The foot of a robot gripper is closed by this piece, 600 a year, against coolant. From the foot's rim (z = 0) the body has a 71 mm recess up to a seat at z = 8.5, four M3 threads on a 63.2 mm circle at 60, 150, 240 and 330 degrees and a 55 mm bore above; the arm's coupling presses on it with a ring at z = 6, also bored 55 mm, whose four M5 screws (0, 120, 180, 300 degrees) and 4 mm pin (90 degrees) cross it on a 64 mm circle. Inside, a 26 mm brake hangs down to z = 5, a 50 mm circuit board has its underside at z = 11.2 and on its top, at 18.3 mm and 210 degrees, a chip that sheds 3.6 W down through the board's vias and a pad 10 x 8 x 1.5 mm, and a contact board, 22 x 14 x 1.6 mm, must face the coupling at z = 0.4, centred 17 mm out at 90 degrees. A pin header on its back, 6.4 x 3.4 mm, plugs into the circuit board.

The cover seals upward into the body and downward into the coupling, so it is a turned 6061 piece with a 54.95 mm spigot on both sides. Each spigot has a groove for the same 1.5 mm O-ring. The flange between them is 2.5 mm thick and fills the gap from z = 6 to 8.5.

Screws and pin cross the flange in slots that are open to the rim, 5.5 and 4.2 mm wide. The spigot alone centres the cover. Two M3 threads in the flange take screws that push it off, since the O-ring holds it tight.

A 50.6 mm well leaves a floor 3.5 mm thick, 1.5 mm clear of the brake. In it a lug rises to z = 10 under the chip and squeezes the pad by 0.3 mm. Aluminium carries the 3.6 W on into body and coupling.

The contact board lies in a pocket open to the coupling, against a ledge round an 18 x 10 mm window, where it can be potted all round.

The model, in OpenSCAD:

```openscad
// Bottom cover.

$fn = 192;

EDGE = 0.3;
LEAD_IN = 0.5;
MOUNT_R = 32;
MOUNT_ANGLES = [0, 120, 180, 300];
RECESS_D = 71;  // centres the coupling's tapped ring
RECESS_Z = 6;  // the mounting face
SEAL_BORE_D = 55;
LUG_Z = [12.8, 16.2];  // three lugs carry the control board
LUG_ROOT_R = 2.2;
PIN_D = 4;  // ISO 2338
BASE_PIN_ANGLE = 90;
SPIGOT_PLAY = 0.05;
RING_GROOVE_D = 52.6;
RING_GROOVE_W = 2;
COVER_D = RECESS_D - 0.2;
COVER_T = 2.5;
COVER_Z = RECESS_Z + COVER_T;  // its seat in the body
COVER_H = 12.5;
COVER_RING_Z = 10.5;
HUB_RING_Z = 3.7;  // seals the contacts in the coupling's 55 mm bore, inside the mounting screws
COVER_WELL_D = 50.6;
COVER_FLOOR_Z = 3.5;
COVER_SCREW_R = 31.6;
COVER_SCREW_ANGLES = [60, 150, 240, 330];
JACK_ANGLES = [30, 210];  // two of its screws, put into these M3 threads, push the cover off
COVER_PIN_SLOT = PIN_D + 0.2;
BOARD_T = 1.6;
BOARD_Z = LUG_Z[0] - BOARD_T;
SINK_R = 18.3;  // the motor's bridge chip; under it a thermal pad leads its heat into a lug of the cover
SINK_ANGLE = 210;
SINK_W = 9;
SINK_CORNER_R = 1.5;
THERMAL_PAD_T = 1.5;
THERMAL_PAD_SQUEEZE = 0.3;
SINK_Z = BOARD_Z - THERMAL_PAD_T + THERMAL_PAD_SQUEEZE;
CONTACT_AT = [0, 17];
CONTACT_SIZE = [22, 14, 4];  // length, width, corner radius
CONTACT_Z = 0.4;
CONTACT_WINDOW = [18, 10, 2.2];
CONTACT_GAP = 0.1;
M3_CLEARANCE = 3.4;
M5_CLEARANCE = 5.5;
COUNTERSINK = 2.24;  // ISO 10642 head, in diameters
COVER_TAP_D = 3;

SPIGOT_R = (SEAL_BORE_D - SPIGOT_PLAY) / 2;
rim = COVER_D / 2;
well = COVER_WELL_D / 2;
eps = 0.01;

function ring_groove(r, z) = [
    [r, z - RING_GROOVE_W / 2],
    [RING_GROOVE_D / 2, z - RING_GROOVE_W / 2],
    [RING_GROOVE_D / 2, z + RING_GROOVE_W / 2],
    [r, z + RING_GROOVE_W / 2]
];

module around(r, angles) {
    for (a = angles)
        rotate(a) translate([r, 0, 0]) children();
}

module rounded_rectangle(length, width, corner) {
    offset(r = corner)
        square([length - 2 * corner, width - 2 * corner], center = true);
}

// The cover's well, less the lug under the bridge chip.
module cover_well_plan() {
    offset(r = LUG_ROOT_R) offset(delta = -LUG_ROOT_R)
        difference() {
            circle(well);
            rotate(SINK_ANGLE)
                translate([SINK_R - SINK_W / 2 + well / 2, 0])
                    rounded_rectangle(well, SINK_W, SINK_CORNER_R);
        }
}

// From the circle of the mounting screws out through the cover's rim, along +X.
module flange_slot(width) {
    hull()
        for (x = [MOUNT_R, MOUNT_R + 2 * width])
            translate([x, 0]) circle(d = width);
}

module contact_cut(length, width, corner, depth) {
    translate([CONTACT_AT[0], CONTACT_AT[1], -eps])
        linear_extrude(depth + eps)
            rounded_rectangle(length, width, corner);
}

module countersunk_hole() {
    head_r = 3 * COUNTERSINK / 2;
    hole_r = M3_CLEARANCE / 2;
    translate([0, 0, -eps]) {
        cylinder(h = COVER_T + 2 * eps, r = hole_r);
        cylinder(h = head_r - hole_r + eps, r1 = head_r + eps, r2 = hole_r);
    }
}

module body() {
    rotate_extrude()
        polygon([
            [0, 0],
            [SPIGOT_R - LEAD_IN, 0],
            [SPIGOT_R, 2 * LEAD_IN],
            each ring_groove(SPIGOT_R, HUB_RING_Z),
            [SPIGOT_R, RECESS_Z],
            [rim, RECESS_Z],
            [rim, COVER_Z - EDGE],
            [rim - EDGE, COVER_Z],
            [SPIGOT_R, COVER_Z],
            each ring_groove(SPIGOT_R, COVER_RING_Z),
            [SPIGOT_R, COVER_H - EDGE],
            [SPIGOT_R - EDGE, COVER_H],
            [well, COVER_H],
            [well, SINK_Z],
            [0, SINK_Z]
        ]);
}

difference() {
    body();

    translate([0, 0, COVER_FLOOR_Z])
        linear_extrude(SINK_Z - COVER_FLOOR_Z + eps)
            cover_well_plan();

    // contact seat and its window
    contact_cut(CONTACT_SIZE[0] + 2 * CONTACT_GAP, CONTACT_SIZE[1] + 2 * CONTACT_GAP,
                CONTACT_SIZE[2] + CONTACT_GAP, CONTACT_Z + BOARD_T);
    contact_cut(CONTACT_WINDOW[0], CONTACT_WINDOW[1], CONTACT_WINDOW[2], COVER_FLOOR_Z + eps);

    translate([0, 0, RECESS_Z]) {
        around(COVER_SCREW_R, COVER_SCREW_ANGLES)
            countersunk_hole();

        around(COVER_SCREW_R, JACK_ANGLES)
            translate([0, 0, -eps])
                cylinder(h = COVER_T + 2 * eps, d = COVER_TAP_D);

        // the spigot centres the cover, and the pin only clocks it
        translate([0, 0, -eps])
            linear_extrude(COVER_T + 2 * eps) {
                for (a = MOUNT_ANGLES)
                    rotate(a) flange_slot(M5_CLEARANCE);
                rotate(BASE_PIN_ANGLE) flange_slot(COVER_PIN_SLOT);
            }
    }
}
```
